Each leg of a motion platform ends in a universal joint. Its centre block carries four bearings on two axes that cross at right angles.
- Datum: the crossing point. On the short axis, belonging to a fork, hardened shoulders face the block 21.46 mm out. On the long axis, between two plates, they are 46.99 mm out.
- Each bearing has an 18 mm shell, 10 mm long, to be pressed into the block, and a 27.5 mm collar, 4.2 mm thick, between block and shoulder. It needs 0.03 mm of end play, which is set on assembly by shims under the screwed caps that carry the shoulders; the places above are with 0.46 mm of shim.
- The fork's floor lies 34 mm from the datum, and its base is 50 mm wide along the long axis. The joint swings 30° each way.
- One M6 grease nipple, on the side away from the fork, must feed all four bearings.
- Load: 5 kN on each bearing at worst.
- 120 a year.

The shoulders less collar and play fix the faces: 34.46 mm apart on the short axis, 85.52 mm on the long one. I turn the block from C45 round its long axis, with that bore reamed through in the same axis, then mill two flats and the crossing bore.

The arms are 28 mm across, just enough to back the 27.5 mm collars. The body is 46 mm across and 28 mm long, so each flat measures about 30 × 28 mm and backs a collar too. At 30° of swing an arm comes within about 3 mm of the fork's floor.

Both 18 mm bores run right through and meet in the middle. They form the grease channel, so one M6 hole in the body's side serves all four bearings.

The weakest place is the arm's root: 5,000 × 23.8 / 1,787 = 67 MPa, which C45 bears without hardening.

The part in FreeCAD (millimetres):

```python
"""Cross."""

import FreeCAD as App
import Part
from FreeCAD import Vector

EDGE = 0.5  # lead-in on turned edges and bores
SHIM_T = 0.46


def stepped(z, *steps):
    """Corners (diameter, z) of a stepped shaft or bore that starts at z; each step is (diameter, where it ends)."""
    points = []
    for diameter, end in steps:
        points += [(diameter, z), (diameter, end)]
        z = end
    return points


def half_section(outside, inside=(), edge=EDGE):
    """Corners (radius, z) round the half section of a turned piece, with its square outer edges broken."""
    inside = inside or [(0, outside[0][1]), (0, outside[-1][1])]
    loop = [Vector(d / 2, z, 0) for d, z in [*outside, *reversed(inside)]]
    points = []
    for before, here, after in zip(loop[-1:] + loop, loop, loop[1:] + loop[:1]):
        come, go = here - before, after - here
        shortest = min(come.Length, go.Length)
        come.normalize()
        go.normalize()
        if edge and here.x and come.cross(go).z > 0.99 and shortest > 2.4 * edge:
            points += [here - come * edge, here + go * edge]
        else:
            points.append(here)
    return [(round(p.x, 4), round(p.y, 4)) for p in points]


PLATE_T = 9.53
NODE_GAP = 96
TRUNNION_SEAT_L = 11
NEEDLE_D = 18
NEEDLE_COLLAR_T = 4.2
NEEDLE_PLAY = 0.03  # radial, in the bearing; axial, set by the shims under the caps
CROSS_INSET = TRUNNION_SEAT_L - SHIM_T + NEEDLE_COLLAR_T + NEEDLE_PLAY
FORK_W = 64
CROSS_W, CROSS_L = FORK_W - 2 * CROSS_INSET, NODE_GAP + 2 * (PLATE_T - CROSS_INSET)
CROSS_D, CROSS_BODY_L, CROSS_ARM_D = 46, 28, 28
CROSS = half_section(
    stepped(-CROSS_L / 2, (CROSS_ARM_D, -CROSS_BODY_L / 2), (CROSS_D, CROSS_BODY_L / 2), (CROSS_ARM_D, CROSS_L / 2)),
    stepped(-CROSS_L / 2, (NEEDLE_D, CROSS_L / 2)),
)


def lathe_sketch(points):
    corners = [Vector(r, 0, z) for r, z in points]
    return Part.Face(Part.makePolygon(corners + corners[:1]))


def make_cross():
    cross = lathe_sketch(CROSS).revolve(Vector(0, 0, 0), Vector(0, 0, 1), 360)
    cross = cross.common(
        Part.makeBox(CROSS_W, 2 * CROSS_D, 2 * CROSS_L, Vector(-CROSS_W / 2, -CROSS_D, -CROSS_L))
    )
    for side in (1, -1):
        cross = cross.cut(
            Part.makeCone(NEEDLE_D / 2 + EDGE, NEEDLE_D / 2, EDGE, Vector(side * CROSS_W / 2, 0, 0), Vector(-side, 0, 0))
        )
    cross = cross.cut(Part.makeCylinder(NEEDLE_D / 2, CROSS_W, Vector(-CROSS_W / 2, 0, 0), Vector(1, 0, 0)))
    cross = cross.cut(Part.makeCylinder(6 / 2, CROSS_D, Vector(0, 0, 0), Vector(0, 1, 0)))  # grease nipple
    return cross.removeSplitter()


result = make_cross()
Part.show(result)
```
